At the end of a robot shoulder's travel, a rib on the arm crushes one of two steel tubes, Ø20 × 65 mm, and this piece holds both tubes; 400 a year. It lies in a notch of an aluminium casting, 82 mm wide and 12 mm deep, which begins 125 mm from the shoulder axis, is open outward and has two M10 threads at radius 139, 9.5 mm to each side of its middle line. With x counted outward from the axis and y across the notch, the tubes must stand out 60 mm from x = 141.3, y = ±27.3, 28 mm above the notch's floor, each leaning 30° from y toward the axis. A tube folds at about 33 kN.

Most of the blow must go into the casting and not through the screws. The block therefore has a foot that fills the notch, 82 × 33 mm and 12 mm high, and the notch's side wall takes 33 × cos 30° = 29 kN. The two M10 screws hold it down against tipping, at most 33 × (28 − 6) = 726 N·m, and take the 33 × sin 30° = 16.5 kN that push it outward, where the notch is open.

Above the foot a wedge rises to 41 mm from the notch's floor. Its flanks lean 30°, so each is square to its tube, and the tube is pushed straight into the metal. Each seat is Ø20 and 5 mm deep. The tube is pressed in and can be pulled out and renewed.

C45 keeps the seats round while mild steel tubes fold against them. The block is milled from solid, with 7 mm corners on the foot to suit a cutter in the notch. The seats are bored on an angle plate, and the screws pass through the full height.

The part in build123d (millimetres):

```python
"""Stop block."""

import math
from functools import cache
from typing import NamedTuple
from build123d import *

CLEARANCE = {3: 3.4, 4: 4.5, 5: 5.5, 6: 6.6, 8: 9, 10: 11, 12: 13.5, 16: 18, 20: 22}
COUNTERBORE = {4: 8, 5: 9.5, 6: 11, 8: 15, 10: 18, 12: 20, 16: 40}
LEAD = 0.5  # lead-in chamfer of seats, spigots and shaft ends
X, Y, Z = Vector(1, 0, 0), Vector(0, 1, 0), Vector(0, 0, 1)
CENTRE = [(0, 0)]


class Holes(NamedTuple):
    """Like holes that go down from a face. A counterbore stands on that face, sink high."""
    face: Plane
    spots: list
    d: float
    depth: float
    kind: str = "drilled"
    through: bool = True
    screw: int = 0
    sink: float = 0
    pitch: float = 0
    passage: float = 0  # how deep the drill of a port goes


class Recess(NamedTuple):
    """A seat or pocket that stands on its floor: round about one corner, or rounded about several."""
    floor: Plane
    corners: list
    radius: float
    depth: float
    lead: float = 0


def face(way, at, x=0, y=0, z=0):
    """The plane that looks along an axis and crosses it at that coordinate."""
    origin = Vector(x, y, z) + Vector(*(abs(v) for v in way)) * at
    return Plane(origin, x_dir=Y if way.X else X, z_dir=way)


def grid(length, width, x=0, y=0):
    return [(x + u * length / 2, y + v * width / 2) for u, v in ((1, 1), (-1, 1), (-1, -1), (1, -1))]


def clear(plane, spots, screw, depth, sink=0):
    return Holes(plane, spots, CLEARANCE[screw], depth, screw=screw, sink=sink)


def seat(floor, d, depth, lead=LEAD):
    return Recess(floor, CENTRE, d / 2, depth, lead)


def steps(start, *lands):
    """Points of a stepped profile: each land is (diameter, the z where it ends)."""
    begins = [start, *(end for _, end in lands)]
    return [point for (d, end), begin in zip(lands, begins) for point in ((d, begin), (d, end))]


CRUSH = 20
CRUSH_REACH = 60
CRUSH_SEAT = 5


def crush_seat(mouth, way):
    return seat(Plane(mouth, x_dir=Z, z_dir=way).offset(-CRUSH_SEAT), CRUSH, CRUSH_SEAT)


BLOCK_RADII = (125, 158)
BLOCK_WIDTH = 82
BLOCK_FOOT = 12
BLOCK_HEIGHT = 41
BLOCK_CORNER = 7
STRIKE_RADIUS, STRIKE_ANGLE, STRIKE_HEIGHT, HALF_STROKE = 136, 30, 28, 13
BLOCK_SEATS = [crush_seat(Vector(STRIKE_RADIUS, s * (HALF_STROKE - CRUSH_REACH), STRIKE_HEIGHT).rotate(Axis.Z, s * STRIKE_ANGLE), (Y * s).rotate(Axis.Z, s * STRIKE_ANGLE)) for s in (1, -1)]
BLOCK_HOLES = clear(face(Z, BLOCK_HEIGHT), [(139, -9.5), (139, 9.5)], 10, BLOCK_HEIGHT)


def even(rows, count):
    """Rows at even steps, on curves that pass through the given ones and never overshoot them."""
    spans = [math.hypot(b[0] - a[0], max(abs(v - u) for u, v in zip(a[1:], b[1:]))) for a, b in zip(rows, rows[1:])]
    rates = [[(v - u) / h for u, v in zip(a, b)] for a, b, h in zip(rows, rows[1:], spans)]
    slopes = [rates[0], *([2 * p * q / (p + q) if p * q > 0 else 0 for p, q in zip(a, b)] for a, b in zip(rates, rates[1:])), rates[-1]]
    out = []
    for i in range(count):
        s, k = i * sum(spans) / (count - 1), 0
        while k < len(spans) - 1 and s > spans[k]:
            s, k = s - spans[k], k + 1
        t, h = s / spans[k], spans[k]
        out.append([(1 + 2 * t) * (1 - t) ** 2 * a + t * (1 - t) ** 2 * h * p + t * t * (3 - 2 * t) * b + t * t * (t - 1) * h * q for a, b, p, q in zip(rows[k], rows[k + 1], slopes[k], slopes[k + 1])])
    return out


def rounded(corners, radius, plane=Plane.XY):
    """The sketch that lies within radius of a point, a line or a convex polygon."""
    with BuildSketch(plane) as sketch:
        if len(corners) == 1:
            with Locations(*corners):
                Circle(radius)
        elif len(corners) == 2:
            SlotCenterPoint((Vector(corners[0]) + Vector(corners[1])) / 2, corners[0], 2 * radius)
        else:
            Polygon(*corners, align=None)
            offset(amount=radius)
    return sketch.sketch


def filleted(points, radius, plane=Plane.XY):
    with BuildSketch(plane) as sketch:
        Polygon(*points, align=None)
        fillet(sketch.vertices(), radius)
    return sketch.sketch


def spin(outside, inside=(), at=Plane.XY, smooth=False, mode=Mode.ADD, arc=360):
    """Revolves (diameter, z) points about the Z of a plane."""
    outer = [(d / 2, z) for d, z in outside]
    inner = [(d / 2, z) for d, z in inside] or [(0, outer[0][1]), (0, outer[-1][1])]
    with BuildSketch(Plane(at.origin, x_dir=at.x_dir, z_dir=-at.y_dir)) as half:
        with BuildLine():
            Spline(*map(tuple, even(outer, 14))) if smooth else Polyline(*outer)
            Polyline(outer[-1], *inner[::-1], outer[0])
        make_face()
    revolve(half.sketch, Axis(at.origin, at.z_dir), arc, mode=mode)


def drilled_depth(holes):
    """How deep the drill's full diameter goes in a blind hole."""
    return holes.passage or holes.depth + (2 * holes.pitch or 1)


@cache
def hole_tool(*sizes):
    d, depth, kind, through, screw, sink, pitch, _ = sizes
    profile = steps(-depth - through * 0.01, (d, 0))
    if not through:
        core, end = d - (pitch or 0.2 * (kind == "reamed")), drilled_depth(Holes(None, None, *sizes))
        profile = [(0.2, -end - 0.3 * core), *steps(-end, (core, -depth)), *profile[core == d:]]
    elif kind == "tapped":
        profile = steps(-depth - 1, (d, 0))
    with BuildPart() as tool:
        spin(profile + (steps(0, (COUNTERBORE[screw], sink)) if sink else []))
    return tool.solid()


def machine(*features):
    """Cuts seats, pockets and holes out of the part that is being built."""
    for feature in features:
        if isinstance(feature, Holes):
            add([hole_tool(*feature[2:]).moved(feature.face.location * Pos(*spot)) for spot in feature.spots], mode=Mode.SUBTRACT)
        elif feature.lead:
            d, depth, lead = 2 * feature.radius, feature.depth, feature.lead
            spin([(d, 0), (d, depth - lead), (d + 2 * lead, depth)], at=feature.floor, mode=Mode.SUBTRACT)
        else:
            extrude(rounded(feature.corners, feature.radius, feature.floor), feature.depth, dir=feature.floor.z_dir, mode=Mode.SUBTRACT)


def stepped_piece(levels, *features):
    with BuildPart() as piece:
        for outline, top in levels.values():
            extrude(outline, top, dir=Z)
        machine(*features)
    return piece.part


def block_levels():
    """A wedge whose flanks stand square to the tubes, on a foot that fills the notch."""
    (inner, outer), root = BLOCK_RADII, BLOCK_SEATS[0].floor.offset(CRUSH_SEAT).origin
    flank = [(x, root.Y + (x - root.X) * math.tan(math.radians(STRIKE_ANGLE))) for x in BLOCK_RADII]
    wedge = filleted([*((x, -y) for x, y in flank), *flank[::-1]], 2)
    return {"wedge": (wedge, BLOCK_HEIGHT), "foot": (filleted(grid(outer - inner, BLOCK_WIDTH, (inner + outer) / 2), BLOCK_CORNER), BLOCK_FOOT)}


result = stepped_piece(block_levels(), BLOCK_HOLES, *BLOCK_SEATS)
```
